Between a robot's tool adapter and the collision coupling of its welding torch there is a gap of 40 mm to bridge. z runs from the adapter's face towards the torch.
- Adapter, z 0: Ø88, with a Ø54 pilot 2 mm high; six M4 threads on an 80 mm circle, from 0°; a fixed 4 mm dowel at radius 38, 30°, standing out 4 mm.
- Coupling, z 40: Ø40 pilot, 3 mm long; four M5 screws on a 56 mm circle, from 0°, reaching 7 mm in; a hole for a 4 mm dowel at radius 28, 225°.
- The adapter screws go in from the torch side.
- The coupling lets go at 26 Nm of twist.
- Keep it light, as it counts against the payload. 1,500 a year.

Both joints are round and share one axis, so this is a turned part, in 6061-T6 for its weight. Turning keeps the two pilots concentric, and the torch tip follows any error between them.

The foot is Ø88 and 7 mm thick, with six 4.5 mm holes. Above it the body narrows to Ø64, to give the M4 heads room. At the top it widens to Ø72 under the coupling. The heads' inner edge lies at radius 36.5, so they and their key just pass the 36 mm rim.

A 40 mm bore runs right through: it takes the coupling's pilot and saves weight. The wall, at least 12 mm thick, holds M5 threads 9 mm deep. At the foot a Ø54 recess, 3 mm deep, fits over the adapter's pilot without touching its top.

The twist of 26 Nm puts only 26 / 0.04 / 6 = 108 N on each M4 screw, which friction carries. The dowels just set the angle.

CAD program (CadQuery, mm):

```python
"""Tool spacer. The adapter's face, z 0 in the brief, lies at z = 96 here, and the coupling's at z = 136."""

import math
import cadquery as cq

FLANGE_REACH = 85
PITCH = {3: 0.5, 4: 0.7, 5: 0.8, 6: 1, 8: 1.25, 10: 1.5, 12: 1.75}
CLEARANCE = {3: 3.4, 4: 4.5, 5: 5.5, 6: 6.6, 8: 9, 10: 11, 12: 13.5}
PIN, PIN_LENGTH, PIN_PLAY = 4, 8, 0.02  # the ISO 2338 dowels of the torch mount


def sign(side):
    return 1 if side[0] == "+" else -1


def polar(radius, angle):
    return radius * math.cos(math.radians(angle)), radius * math.sin(math.radians(angle))


def bolt_circle(d, count):
    return [polar(d / 2, 360 * k / count) for k in range(count)]


def blind_holes(side, level, points, d, depth, pilot, drilled):
    """Holes that begin at level. drilled: depth of the pilot hole."""
    tip = drilled + pilot / 2 * math.tan(math.radians(20))
    profile = [(0, 0), (d / 2, 0), (d / 2, depth), (pilot / 2, depth), (pilot / 2, drilled), (0, tip)]
    hole = (
        cq.Workplane("XZ")
        .polyline([(r, level - sign(side) * z) for r, z in profile])
        .close()
        .revolve(360, (0, 0, 0), (0, 1, 0))
        .val()
    )
    return cq.Workplane("XY").newObject([hole.translate(cq.Vector(x, y, 0)) for x, y in points]).combine()


def tapped_holes(side, level, points, size, length, grip):
    depth = math.ceil(length - grip + 1.5 * PITCH[size])
    pilot = round(size - PITCH[size] + 0.01, 1)
    return blind_holes(side, level, points, size, depth, pilot, depth + math.ceil(3 * PITCH[size]))


def pin_holes(side, level, points, slip=False):
    """A dowel is pressed half its length into one piece, and slides into the other."""
    d, depth = PIN + PIN_PLAY * slip, PIN_LENGTH / 2 + 0.5 * slip
    return blind_holes(side, level, points, d, depth, d - 0.2, depth + 1)


ADAPTER_D, ADAPTER_FACE, SPACER_PILOT, SPACER_FACE = 88, FLANGE_REACH + 11, 54, 136
SPACER_SCREW, SPACER_GRIP = 4, 7
ADAPTER_PIN = polar(38, 30)
SPACER_PIN = polar(28, 225)
CRASH_PILOT = 40
NECK_D, COUPLING_D = 64, 72
SEAT = ADAPTER_FACE + SPACER_GRIP
CHAMFER = 0.5
SPACER_PROFILE = [
    (CRASH_PILOT / 2, ADAPTER_FACE + 3),
    (SPACER_PILOT / 2, ADAPTER_FACE + 3),
    (SPACER_PILOT / 2, ADAPTER_FACE + CHAMFER),
    (SPACER_PILOT / 2 + CHAMFER, ADAPTER_FACE),
    (ADAPTER_D / 2 - CHAMFER, ADAPTER_FACE),
    (ADAPTER_D / 2, ADAPTER_FACE + CHAMFER),
    (ADAPTER_D / 2, SEAT - CHAMFER),
    (ADAPTER_D / 2 - CHAMFER, SEAT),
    (NECK_D / 2, SEAT),
    (NECK_D / 2, SPACER_FACE - 8),
    (COUPLING_D / 2 - CHAMFER, SPACER_FACE - 8),
    (COUPLING_D / 2, SPACER_FACE - 8 + CHAMFER),
    (COUPLING_D / 2, SPACER_FACE - CHAMFER),
    (COUPLING_D / 2 - CHAMFER, SPACER_FACE),
    (CRASH_PILOT / 2 + CHAMFER, SPACER_FACE),
    (CRASH_PILOT / 2, SPACER_FACE - CHAMFER),
]

spacer = cq.Workplane("XZ").polyline(SPACER_PROFILE).close().revolve(360, (0, 0, 0), (0, 1, 0))

# Spacer screw
clearance = (
    cq.Workplane("XY", origin=(0, 0, ADAPTER_FACE))
    .pushPoints(bolt_circle(80, 6))
    .circle(CLEARANCE[SPACER_SCREW] / 2)
    .extrude(SPACER_GRIP)
)
spacer = spacer.cut(clearance)

# Crash box screw
spacer = spacer.cut(tapped_holes("+Z", SPACER_FACE, bolt_circle(56, 4), 5, 16, 9))

# Dowel
spacer = spacer.cut(pin_holes("-Z", ADAPTER_FACE, [ADAPTER_PIN], slip=True))
spacer = spacer.cut(pin_holes("+Z", SPACER_FACE, [SPACER_PIN]))

result = spacer
```
